Six hoses follow a rock drill along its feed, making a half turn round a drum that rides on a carriage. Design the drum.

Datum: the axle's shoulder, on its axis. The axle is upright, 34.8 mm in diameter, and leaves 215 mm between the shoulder and a washer on top. From the bottom up, the hoses measure 28, 22, 28, 22, 28 and 17 mm outside. They leave at a tangent towards a clamp that holds their inner sides about 135 mm from the axle's centre line. They must not climb over one another.

The drum turns slowly to and fro under light hose tension. Some hoses carry hot oil; water and grit get everywhere, and nobody will grease it. Quantity: 60 a year.

Without grease, and with hoses rubbing on it, the drum should be plastic. I turn it from PA6 bar: 60 a year would not repay a mould for a piece 298 mm across.

The groove floors have 135 mm radius, level with the clamp, so the hoses leave straight. Each hose has its own groove, 14 mm deep and 3 mm wider than the hose. That is half the depth of the thickest hose, enough to keep it in its lane. The grooves take 163 mm in all. With end rims of 12 mm and five ribs of 4.6 mm, the drum is 210 mm high.

This leaves 5 mm below the washer, and it is needed: hot and wet, PA6 can grow by an estimated 4.7 mm over that height. The bore is 35.5 mm, 0.7 more than the axle, so that grit and swelling do not seize it.

The model, in CadQuery:

```python
"""Hose drum."""

import cadquery as cq

DRUM_R = 135
DRUM_H = 210
DRUM_RIM = 12
DRUM_GROOVE = (14, 3)
HOSES = {"water": 28, "rotation A": 22, "percussion in": 28, "rotation B": 22, "percussion out": 28, "oil mist": 17}  # outside diameters, from the bottom lane up
DRUM_RIB = (DRUM_H - 2 * DRUM_RIM - sum(d + DRUM_GROOVE[1] for d in HOSES.values())) / (len(HOSES) - 1)
DRUM_LANES = [(DRUM_RIM + sum(list(HOSES.values())[:k]) + k * (DRUM_GROOVE[1] + DRUM_RIB) + (d + DRUM_GROOVE[1]) / 2, d + DRUM_GROOVE[1]) for k, d in enumerate(HOSES.values())]  # middle, width

rim = DRUM_R + DRUM_GROOVE[0]
result = cq.Workplane("XY").circle(rim).circle(17.75).extrude(DRUM_H)
for z, width in DRUM_LANES:
    lane = cq.Workplane("XY").workplane(offset=z - width / 2).circle(rim).circle(DRUM_R).extrude(width)
    result = result.cut(lane)
```
